A blue ring marks each of the four arm pivots on a black toy quadcopter, which makes 400,000 rings a year. It fits round an ABS cap 8.3 mm in diameter that rises 1.3 mm above the ring's seat, inside a recess 10.3 mm across; an arm swings close beneath, so nothing may hang below the seat, and propeller blades sweep 6.5 mm above the seat. It carries no load but must survive handling and stay on in a crash.

The colour is the ring's whole job, so it is a separate moulding in blue ABS. The cap is ABS too, so solvent cement can hold the ring without any clip.

The bore is 8.38 mm, which leaves 0.08 mm over the cap, and the outside is 10.2 mm, just inside the recess. That makes a section about 0.9 mm wide. The ring is 1.6 mm tall, so it stands 0.3 mm above the cap and far below the blades.

A small bevel at the foot of the bore leads it onto the cap. The underside is flat, for the seat, and is also where the mould parts. Both sides lean 0.6° for release, and the two top edges have R0.25, since fingers touch them.

The model, in build123d:

```python
"""Pivot ring. Heights count from the ground on which the quadcopter stands, so the ring's seat is at z = 18.9."""

import math
from build123d import *

DRAFT = 1
BORE_DRAFT = 0.6
LEAD_IN = 0.3
CAP_D = 8.3
RING_D, RING_BORE, RING_Z, RING_TOP, RING_EDGE = 10.2, CAP_D + 0.08, 18.9, 20.5, 0.25  # 0.9 wide, the least that the mould fills


def lean(height, angle=DRAFT):
    return abs(height) * math.tan(math.radians(angle))


inner, outer, draft_in = RING_BORE / 2, RING_D / 2, lean(RING_TOP - RING_Z, BORE_DRAFT)
with BuildPart() as ring:
    with BuildSketch(Plane.XZ) as section:
        Polygon((inner + 0.15, RING_Z), (outer, RING_Z), (outer - draft_in, RING_TOP), (inner - draft_in, RING_TOP), (inner, RING_Z + LEAD_IN), align=None)
        fillet(section.vertices().group_by(Axis.Y)[-1], RING_EDGE)
    revolve(axis=Axis.Z)

result = ring.part
```
